- Purpose: the right end of a printer's moving beam. It runs on two posts, is lifted by a screw and turns the head's belt round.
- Datum: the lift screw's axis at the height of the beam's rods; x outward, y to the rear, z up.
- Posts: 8 mm, at x 19.5, y ±40, with LM8UU bushings (15 × 24, grooves 14.3 across).
- Beam rods: 8 mm, y ±40, z 0, from −x, ending at x 3. Their depth must be adjustable by about 0.5 mm.
- Screw: M8 with a standard nut, 13 across flats and 6.8 high.
- Idler: axis along y at x 9, z 1.4; ring 9 long, bore 3, centred on y 24. The belt pulls 44 N toward −x.
- The head stops against this piece at x −12.
- Height free: z −25 to 53 at the rear post, to 35 at the front post.
- Weight on the screw: about 5 N. Room air. 6,000 a year.

The belt's 44 N acts near the rear, so the rear post gets two bushings in a tower 50 high and the front post one, in a low block 27 high.

Each bushing snaps past a tongue 0.9 thick whose 0.3 barb drops into its groove. Over 7.5 mm the tongue strains under 1 %, which PLA stands.

The nut sits in a boss that is open below. The carriage rests on it, so weight keeps it seated.

The beam rods enter 15 mm and have 0.6 spare depth for setting the width; a screw from below locks each. The idler's axle is an M3 × 20 screw held on both sides of the belt window. A 4 mm hole through the front block lets a key reach it.

It is printed on its inner face, rod sockets upright. The bushing seats then lie on their sides, so each rises at 45° to a slit in the outer wall. That avoids support inside and lets the seat spring.

The model, in build123d:

```python
"""Idler carriage."""

from math import copysign, cos, pi, radians, sin, sqrt
from build123d import *

ROD_D = 8
SHORT_ROD = 270
SOCKET_D = 8.2
SOCKET_SPARE = 0.6
LEAD_IN = 0.5
PRESS = 0.06
ROOF_RISE = 0.4  # a bore that is printed lying has a roof at 45 degrees, this much higher than its circle
BUSH_D, BUSH_L, BUSH_LIP, BUSH_LIP_D = 15, 24, 1.5, 12  # LM8UU
BUSH_GROOVE = (7.65, 8.75)
BEAD_H = 0.3
M3_PILOT = 2.4
M3_CLEAR = 3.4
M3_SINK = 6.2
ROD_SCREW_L = 6
AXLE_SCREW_L = 20
CLAMP_GAP = 1
M8_NUT_AF = 13
M8_NUT_H = 6.8
M8_WAY_D = 9.2
BELT_PITCH = 2
BELT_TOOTH = 0.75
BELT_CORD = 0.254
PULLEY_TEETH = 20
PITCH_R = PULLEY_TEETH * BELT_PITCH / (2 * pi)
PULLEY_R = PITCH_R - BELT_CORD
IDLER_D = 10
IDLER_RING_L = 9
IDLER_R = IDLER_D / 2 + BELT_TOOTH
SCREW_X = 132
POST_X = 19.5
POST_Y = 40
X_ROD_Y = 40
CARRIAGE_IN = -12
X_ROD_SCREW = -4  # each end is locked from below
CARRIAGE_LOW, CARRIAGE_MID, CARRIAGE_TOP, NUT_BOSS_H, NUT_BOSS_R = -14, 13, 36, 7, 11
CARRIAGE_FRONT = [(CARRIAGE_IN, -47), (3, -59), (31, -46), (31, -36), (23.5, -30.5)]
CARRIAGE_REAR = [(31, 44), (20, 52), (CARRIAGE_IN, 50)]
IDLER_SIDE = [(0.5, -30.5), (0.5, -10), (6.5, -6), (6.5, 2), (29, 27)]
TOWER_IN, TOWER_FRONT, SLOPE_FOOT = 10, 27, 2
BELT_Y, BELT_WINDOW_Z = 24, (-10, 13, 24)
X_MOTOR_OUT = 40
X_MOTOR_Z = 1
SEAT_SLIT, NOTCH_W, NOTCH_Z = 1, 3, 9.5
TONGUE_L, TONGUE_TIP, TONGUE_T, TONGUE_GAP, TONGUE_ROOM = 7.5, 2, 0.9, 0.5, 1.5  # a springy tongue in each seat holds its bushing
X_IDLER_OUT, X_IDLER_Z, KEY_WAY_D = 9, X_MOTOR_Z + PULLEY_R - IDLER_R, 4
ROD_END = SHORT_ROD / 2 - SCREW_X
CUT = Mode.SUBTRACT


def across(axis, at):
    return {"x": Plane.YZ.offset(at), "y": Plane.XZ.offset(-at), "z": Plane.XY.offset(at)}[axis]


def prism(axis, outline, start, end, mode=Mode.ADD, radius=0):
    """An outline in the other two coordinates, extruded along the axis from start to end."""
    with BuildSketch(across(axis, start)) as profile:
        with BuildLine():
            Polyline(*outline, close=True)
        make_face()
        if radius:
            fillet(profile.vertices(), radius)
    extrude(profile.sketch, amount=end - start, dir=[float(axis == a) for a in "xyz"], mode=mode)


def block(x, y, z, mode=Mode.ADD):
    """A box between two values of each coordinate."""
    with Locations([tuple(sum(span) / 2 for span in (x, y, z))]):
        Box(*(abs(span[1] - span[0]) for span in (x, y, z)), mode=mode)


def barrel(axis, at, d, start, end, mode=Mode.ADD, lead_in=0):
    """A cylinder along the axis through the point at; a hole's mouth, at start, may have a lead-in."""
    origin = list(at)
    origin.insert("xyz".index(axis), start)
    way = [float(axis == a) * (1 if end > start else -1) for a in "xyz"]
    base = (Align.CENTER, Align.CENTER, Align.MIN)
    with Locations(Plane(origin=origin, z_dir=way)):
        Cylinder(d / 2, abs(end - start), align=base, mode=mode)
        if lead_in:
            Cone(d / 2 + lead_in, d / 2, lead_in, align=base, mode=mode)


def bore(axis, at, d, start, end, lead_in=0):
    barrel(axis, at, d, start, end, CUT, lead_in)


def roof(axis, at, d, start, end, up):
    """Raises a lying bore toward up, a direction in the other two coordinates, so that it is printed without support."""
    side, top = 0.98 * d / sqrt(8), d / 2 + ROOF_RISE
    half = [(side, 0), (side, side), (2 * side - top, top)]
    prism(axis, [(at[0] + u * up[1] + v * up[0], at[1] + v * up[1] - u * up[0]) for u, v in both_sides(half)], start, end, CUT)


def rod_screw_hole(axis, at, rod, way, depth=12):
    """Pilot and counterbore for a screw whose tip bears on the rod that has its middle at rod."""
    seat = rod + way * (ROD_D / 2 + ROD_SCREW_L - CLAMP_GAP)
    bore(axis, at, M3_PILOT, rod, seat)
    bore(axis, at, M3_SINK, seat, seat + way * depth)


def facet(a, b, c, keep=Keep.BOTTOM):
    """Cuts along the plane through three points, and keeps what lies below (or above) it."""
    normal = (Vector(b) - Vector(a)).cross(Vector(c) - Vector(a))
    split(bisect_by=Plane(origin=a, z_dir=normal if normal.Z > 0 else -normal), keep=keep)


def about(middle, size):
    return middle - size / 2, middle + size / 2


def hexagon(flats, at=(0, 0), turn=0):
    r = flats / sqrt(3)
    return [(at[0] + r * cos(radians(turn + 60 * k)), at[1] + r * sin(radians(turn + 60 * k))) for k in range(6)]


def both_sides(half):
    """An outline from its half, mirrored in the first coordinate."""
    return half + [(-u, v) for u, v in reversed(half)]


NUT_Z = CARRIAGE_LOW - NUT_BOSS_H + 0.2
Z_BUSHES = [(-POST_Y, CARRIAGE_LOW + BUSH_LIP), (POST_Y, CARRIAGE_LOW + BUSH_LIP), (POST_Y, CARRIAGE_LOW + BUSH_LIP + BUSH_L)]


def carriage_body(side, flank):
    """A faceted tower at the rear, on a low block that runs to the front post, with the nut's boss below."""
    plan = [(side * x, y) for x, y in CARRIAGE_FRONT + flank + CARRIAGE_REAR]
    prism("z", plan, CARRIAGE_MID, CARRIAGE_TOP)
    facet((0, SLOPE_FOOT, CARRIAGE_MID), (1, SLOPE_FOOT, CARRIAGE_MID), (0, TOWER_FRONT, CARRIAGE_TOP))
    facet((side * CARRIAGE_IN, 0, CARRIAGE_MID), (side * CARRIAGE_IN, 1, CARRIAGE_MID), (side * TOWER_IN, 0, CARRIAGE_TOP))
    facet((side * CARRIAGE_IN, 8, CARRIAGE_MID), (side * TOWER_IN, TOWER_FRONT + 8, CARRIAGE_TOP), (side * (TOWER_IN + 6), TOWER_FRONT, CARRIAGE_TOP))
    prism("z", plan, CARRIAGE_LOW, CARRIAGE_MID)
    prism("z", hexagon(NUT_BOSS_R * sqrt(3)), CARRIAGE_LOW - NUT_BOSS_H, CARRIAGE_LOW + 3)


def seat_tongue(side, y, middle):
    """A tongue hangs in a pocket of the seat's wall and bends along its layers; its barb snaps into the bushing's lower groove."""
    way, tip = copysign(1, y), middle - BUSH_GROOVE[1] + 0.05
    face, root = y + way * BUSH_D / 2, tip + TONGUE_L
    room, crest, eaves = about(face, way * 2 * TONGUE_ROOM), face - way * BEAD_H, POST_X + TONGUE_TIP / 2 + TONGUE_GAP

    def outline(gap):
        half, low = TONGUE_TIP / 2 + gap, tip - gap
        return [(side * (POST_X + u), z) for u, z in ((half, low), (-half, low), (low - root - half, root), (half, root))]

    prism("y", outline(TONGUE_GAP), *room, CUT)
    prism("z", [(side * eaves, room[0]), (side * eaves, room[1]), (side * (eaves + 2 * TONGUE_ROOM), room[0])], tip - TONGUE_GAP, root, CUT)
    prism("y", outline(0), face, face + way * TONGUE_T)
    prism("x", [(face, tip), (crest, tip), (crest, tip + 0.4), (face, tip + 1)], *about(side * POST_X, TONGUE_TIP))


def carriage_bores(side):
    for y, top in ((-POST_Y, CARRIAGE_MID), (POST_Y, CARRIAGE_TOP)):
        bore("z", (side * POST_X, y), BUSH_D - PRESS, top, CARRIAGE_LOW + BUSH_LIP, LEAD_IN)
        bore("z", (side * POST_X, y), BUSH_LIP_D, CARRIAGE_LOW, 0)
    for y, z in Z_BUSHES:
        seat_tongue(side, y, z + BUSH_L / 2)
    # Each seat rises to a slit in its outer wall, so that it needs no support and its two jaws spring on the bushings
    for y in (-POST_Y, POST_Y):
        for d, low in ((BUSH_LIP_D, CARRIAGE_LOW), (BUSH_D, CARRIAGE_LOW + BUSH_LIP)):
            a = 0.98 * d / sqrt(8)
            half = [(a, a), (SEAT_SLIT / 2, 2 * a - SEAT_SLIT / 2), (SEAT_SLIT / 2, BUSH_D)]
            prism("z", [(side * (POST_X + v), y + u) for u, v in both_sides(half)], low, CARRIAGE_TOP, CUT)
    for y in (-X_ROD_Y, X_ROD_Y):
        bore("x", (y, 0), SOCKET_D, side * CARRIAGE_IN, side * (ROD_END + SOCKET_SPARE), LEAD_IN)
        rod_screw_hole("z", (side * X_ROD_SCREW, y), 0, -1)
    bore("z", (0, 0), M8_WAY_D, NUT_Z, CARRIAGE_TOP)
    roof("z", (0, 0), M8_WAY_D, NUT_Z, CARRIAGE_TOP, (side, 0))
    prism("z", hexagon(M8_NUT_AF - PRESS, turn=30), CARRIAGE_LOW - NUT_BOSS_H, NUT_Z + M8_NUT_H, CUT)
    low, eaves, ridge = BELT_WINDOW_Z
    front, back = about(BELT_Y, IDLER_RING_L)
    prism("x", [(front, low), (back, low), (back, eaves), (BELT_Y, ridge), (front, eaves)], side * CARRIAGE_IN, side * X_MOTOR_OUT, CUT)


axle, seat = (X_IDLER_OUT, X_IDLER_Z), BELT_Y - IDLER_RING_L / 2 - 5
with BuildPart() as carriage:
    carriage_body(1, IDLER_SIDE)
    carriage_bores(1)
    bore("y", axle, M3_PILOT, BELT_Y, seat + AXLE_SCREW_L + 0.7)
    bore("y", axle, M3_CLEAR, seat, BELT_Y)
    bore("y", axle, M3_SINK, seat, IDLER_SIDE[1][1])
    bore("y", axle, KEY_WAY_D, CARRIAGE_FRONT[1][1], IDLER_SIDE[1][1])  # the key reaches the axle through the front block
    block((CARRIAGE_IN, 0), about(0, NOTCH_W), (NOTCH_Z, CARRIAGE_TOP), CUT)  # notch beside the screw

result = carriage.part
```
